This cover closes the middle of a walk-behind glass lifter's body over batteries, pumps and electrics. Positions run forward from the front axle, up from the floor and out from the centre line.

It meets a rear hood at -1,015 and a front hood at -474 mm, and shares their section: 700 wide, 696 high, upper edges bevelled by 60. Below 445 high it runs on to -223. Fixed side plates stand 348 out, each with a window from -477 to -262, 297 to 397 high, and M5 threads 436 high for the hatches' lowest screws. From -222 forward a fixed platform, also 700 wide, reaches 437 high. A mast rises through the roof: 148 wide from -1,009 to -974, then 216 to -747 in a hollow casing with an open foot and back, and 148 again by -710. Its boom rests low over the roof. The cover must come off forward without dismantling the mast. Both sides need hand access around -724, closed by hatches 402 long. The roof takes two 22 mm switches near -975 and a 36 mm filler neck at -605, whose flange below the roof has three M5 threads on a 28 mm radius; the left side takes a 26 mm mains inlet at (-970, 555 high). A charger near -250 needs air. It sees rain and knocks; 60 a year.

One folded sheet can form roof, bevels and sides, so rain finds no joint at the bends. I use 2 mm DC01, which folds cleanly to a 3 mm inner radius and takes paint; laser and brake suit 60 a year.

The mast decides the roof. Its cut-out is open at the rear edge, so the cover draws forward off the mast instead of having to pass over it. With the front hood off and the boom raised and propped, it is first lifted about 200 mm, which brings its lower edge from 270 to 470 high, over the platform at 437.

Each side has two openings 348 mm long, one in the roof and one through the lower bevel and flank. A rail stays between them and keeps the sheet stiff. The hatches lap the edges by about 25 mm, so the openings need no fitted rebate. Holes of 6.4 mm take clinch nuts for most of their screws.

Nine rows of 4 mm slots near the front of each flank let the charger breathe. Switch holes are 22.3 mm, the filler hole is 40 mm and the inlet hole 26.5 mm. A 5 mm hole takes an earth stud.

As drawn, the cover lets rain in over the electrics: round the mast by an open gap of 1.5 mm a side and a notch about 35 mm square on each side behind -974, under the hatches, whose laps have no gasket, and through the open 1 mm joint with each hood. Before it is made, it needs a rubber lip bonded to the roof along the cut-out and bearing on the mast, a flat plate welded to the mast at roof height on each side from -1,015 to -710 to close the notch and the casing's foot, a closed-cell foam strip 6 mm wide under each hatch, between the openings and the screws, a 2 mm rubber strip bonded inside the cover's front edge down to 510 high, standing 15 mm forward for the front hood to close on, and 1 mm foam tape on the frame's rear wall, which ends 0.5 mm under the roof at the rear joint.

The model, in CadQuery:

```python
"""Body cover."""

import math
import cadquery as cq

BODY_Y, BODY_TOP, BEVEL = 350, 696, 60
SHOULDER, TOP_Y = BODY_TOP - BEVEL, BODY_Y - BEVEL
SKIN = 2  # cover sheet
FRONT_X = -222
SPLIT_REAR, SPLIT_FRONT, SILL_TOP, SPLIT = -1015, -474, 270, 1
HOOD_LOW = 445
HOOD_CUT = [(-407, HOOD_LOW), (SPLIT_FRONT + SPLIT, 510)]
HATCH_X, HATCH_L, HATCH_LOW, HATCH_Y, HATCH_LAP = -724, 402, 424, 120, 25
HATCH_SIDE_SCREWS = [(HATCH_X + s * 187, 618) for s in (-1, 1)]
HATCH_LOW_SCREWS = [(HATCH_X + s * 150, 436) for s in (-1, 1)]
HATCH_TOP_SCREWS = [(HATCH_X + s * x, y) for s in (-1, 1) for x, y in ((187, 274), (135, 132))]
VENT_END, VENT_TOP, VENT_PITCH, VENT_W = -267, 387, 10, 4
VENT_LENGTHS = [205, 205, 205, 145, 145, 145, 145, 135, 125]
STOP_BUTTON, FILLER_X, FILLER_SCREW_R = (-975, -198), -605, 28
INLET_AT = (-970, 555)
INLET_D = 26
EARTH_STUD_AT = (-970, 605)
ISOLATOR_AT = (-972, 198)
DEVICE_HOLE = 22.3
CHEEK_Y = 62
CHEEK_T = 12
FAIRING_Y = 108
MAST_FACE = [(-974, 690), (-747, 690), (-747, 812), (-1068, 1293), (-1124, 1283), (-974, 795)]
MAST_FLARE, MAST_LAND = [0, 33, 33, 90, 31, 31], 4


def polar(r, degrees):
    return (r * math.cos(math.radians(degrees)), r * math.sin(math.radians(degrees)))


def mirrored(half):
    """A whole outline from its half on one side of the centre line."""
    return [*half, *[(x, -y) for x, y in reversed(half)]]


def body(depth, r):
    """The body's bevelled block, its skin moved inward by depth and its long edges rounded by r."""
    back = depth * math.tan(math.radians(22.5))
    half = [(BODY_Y - depth, SILL_TOP), (BODY_Y - depth, SHOULDER - back), (TOP_Y - back, BODY_TOP - depth)]
    return (
        cq.Workplane("YZ", origin=(SPLIT_REAR, 0, 0))
        .polyline([*half, *[(-y, z) for y, z in reversed(half)]])
        .close()
        .extrude(FRONT_X - SPLIT - SPLIT_REAR)
        .edges("|X")
        .edges("not <Z")
        .fillet(r)
    )


FILLER_SCREWS = [(FILLER_X + x, y) for x, y in (polar(FILLER_SCREW_R, 120 * k) for k in range(3))]
COVER_R = 3
CLINCH_D = 6.4

flank = [(SPLIT_REAR, BODY_TOP), (SPLIT_REAR, SILL_TOP), (FRONT_X - SPLIT, SILL_TOP), (FRONT_X - SPLIT, HOOD_LOW),
         *[(x - SPLIT, z) for x, z in HOOD_CUT], (SPLIT_FRONT, BODY_TOP)]
side = cq.Workplane("XZ").polyline(flank).close().extrude(BODY_Y + 10, both=True)
cover = body(0, COVER_R + SKIN).cut(body(SKIN, COVER_R)).intersect(side)

# two openings under each hatch, with a rail between them
opening, rail, sill = HATCH_L / 2 - HATCH_LAP - 2, TOP_Y - 20, HATCH_LOW + HATCH_LAP
openings = cq.Workplane("YZ", origin=(HATCH_X, 0, 0))
for s in (-1, 1):
    for points in (
        [(HATCH_Y + HATCH_LAP, BODY_TOP), (rail, BODY_TOP), (rail, SHOULDER), (HATCH_Y + HATCH_LAP, SHOULDER)],
        [(TOP_Y + 30, BODY_TOP), (TOP_Y, BODY_TOP - 30), (TOP_Y, sill), (BODY_Y, sill), (BODY_Y, BODY_TOP)],
    ):
        openings = openings.polyline([(s * y, z) for y, z in points]).close()
cover = cover.cut(openings.extrude(opening, both=True))

top_holes = (
    cq.Workplane("XY", origin=(0, 0, BODY_TOP))
    .polyline(mirrored([
        (SPLIT_REAR - 1, FAIRING_Y + 1.5),
        (MAST_FACE[1][0] + 1, FAIRING_Y + 1.5),
        (MAST_FACE[1][0] + MAST_FLARE[1] + MAST_LAND + 2, CHEEK_Y + CHEEK_T),
    ]))
    .close()
    .pushPoints([(x, s * y) for x, y in HATCH_TOP_SCREWS for s in (-1, 1)])
    .circle(CLINCH_D / 2)
    .pushPoints([STOP_BUTTON, ISOLATOR_AT])
    .circle(DEVICE_HOLE / 2)
    .pushPoints([(FILLER_X, 0)])
    .circle(20)
    .pushPoints(FILLER_SCREWS)
    .circle(3)
    .extrude(-SKIN)
)
cover = cover.cut(top_holes)

side_holes = (
    cq.Workplane("XZ")
    .pushPoints(HATCH_SIDE_SCREWS)
    .circle(CLINCH_D / 2)
    .pushPoints(HATCH_LOW_SCREWS)
    .circle(3)
)
for row, length in enumerate(VENT_LENGTHS):
    side_holes = side_holes.pushPoints([(VENT_END - length / 2, VENT_TOP - row * VENT_PITCH)]).slot2D(length, VENT_W)
cover = cover.cut(side_holes.extrude(BODY_Y, both=True))

inlet_holes = (
    cq.Workplane("XZ", origin=(0, BODY_Y, 0))
    .pushPoints([INLET_AT])
    .circle(INLET_D / 2 + 0.25)
    .pushPoints([EARTH_STUD_AT])
    .circle(2.5)
    .extrude(SKIN)
)
cover = cover.cut(inlet_holes)

result = cover
```
